A withdrawable circuit breaker is earthed through a sprung shoe in its cubicle, which must stay in contact under the truck's left edge while the truck travels 200 mm; design the conductor that the shoe slides on, for 1,200 trucks a year. It fits the lower left edge of a 3 mm steel tray, whose outside corner has a 6 mm radius and whose underside lies 3 mm above the rails' running surface. The shoe's track runs from 52 to 292 mm behind the tray's front, between wheel flanges that leave 47 to 328 mm free and hang 4 mm below the running surface, and the air brings dust and occasional condensation.

The shoe needs a smooth, conductive face that stays clean, so the part is a copper angle, tinned against tarnish. It is laser cut from 4 mm sheet and bent once.

- **Length:** 240 mm covers the 200 mm of travel and leaves 40 mm for the shoe itself. The front wheel's flange is still 5 mm away.
- **Thickness:** with 4 mm of copper under the tray, the sliding face lies 1 mm below the rails' running surface, and 3 mm above the lowest point of the flanges.
- **Bend:** its inside radius of 6 mm matches the tray's corner, so both legs lie flat on the steel. About 34 mm of flat width is left underneath for the shoe.
- **Fixing:** four 6.6 mm holes for M6 bolts, 62 mm apart, are in the upright leg. No bolt head or hole interrupts the sliding face.

Tumbling takes the burrs off before tinning.

CAD program (build123d, mm):

```python
"""Earth bar.

x = 0 is the middle of the truck, y = 0 the tray's front, and z = 0 the lowest point of the wheel flanges, 4 mm below the rails' running surface.
"""

import math
from build123d import *

TRAY_HALF = 298
TRAY_T = 3
TRAY_Z0 = 7
EARTH_BOLT_Y, EARTH_BOLT_Z = (79, 141, 203, 265), 24
EARTH_BAR_T, EARTH_BAR_Y, EARTH_BAR_WIDE, EARTH_BAR_TOP = 4, (52, 292), 40, 37
SIDE = Plane.YZ
FRONT = Plane.XZ
CUT = Mode.SUBTRACT


def outline(*corners):
    """A face from corners (u, v), or (u, v, radius) where they are rounded."""
    if sum(a[0] * b[1] - b[0] * a[1] for a, b in zip(corners, corners[1:] + corners[:1])) < 0:
        corners = corners[::-1]
    ends = []
    for before, corner, after in zip(corners[-1:] + corners[:-1], corners, corners[1:] + corners[:1]):
        tip, radius = Vector(corner[:2]), corner[2] if len(corner) > 2 else 0
        back, on = (Vector(before[:2]) - tip).normalized(), (Vector(after[:2]) - tip).normalized()
        half = math.radians(back.get_angle(on)) / 2
        middle = tip + (back + on).normalized() * (radius / math.sin(half) - radius) if radius else None
        ends.append((tip + back * (radius / math.tan(half)), middle, tip + on * (radius / math.tan(half))))
    edges = []
    for (start, middle, end), following in zip(ends, ends[1:] + ends[:1]):
        if middle is not None:
            edges.append(Edge.make_three_point_arc(start, middle, end))
        if (following[0] - end).length > 1e-6:
            edges.append(Edge.make_line(end, following[0]))
    return Face(Wire(edges))


def discs(diameter, *centres):
    with BuildSketch() as sketch:
        with Locations(*(centres or [(0, 0)])):
            Circle(diameter / 2)
    return sketch.sketch


def faces_of(path, thickness, radius):
    """Corners of both faces of a sheet that is bent along the path and lies to its left."""
    ways = [(Vector(b) - Vector(a)).normalized() for a, b in zip(path, path[1:])]
    near, far = [], []
    for point, before, after in zip(path, ways[:1] + ways, ways + ways[-1:]):
        mitre = Vector(-before.Y - after.Y, before.X + after.X) * (thickness / (1 + before.dot(after)))
        turn = before.cross(after).Z
        radii = (0, 0) if abs(turn) < 1e-9 else (radius + thickness, radius) if turn > 0 else (radius, radius + thickness)
        near.append((*point, radii[0]))
        far.append((point[0] + mitre.X, point[1] + mitre.Y, radii[1]))
    return near, far


def folded(path, thickness, radius=None):
    """The section of a bent sheet; the inside radius is one thickness unless given."""
    near, far = faces_of(path, thickness, radius or thickness)
    return outline(*near, *far[::-1])


y0, y1 = EARTH_BAR_Y
path = [(EARTH_BAR_WIDE - TRAY_HALF, TRAY_Z0), (-TRAY_HALF, TRAY_Z0), (-TRAY_HALF, EARTH_BAR_TOP)]
with BuildPart() as bar:
    extrude(FRONT.offset(-y0) * folded(path, EARTH_BAR_T, 2 * TRAY_T), amount=y0 - y1)
    extrude(SIDE.offset(-TRAY_HALF) * discs(6.6, *[(y, EARTH_BOLT_Z) for y in EARTH_BOLT_Y]), amount=-EARTH_BAR_T, mode=CUT)

result = bar.part
```
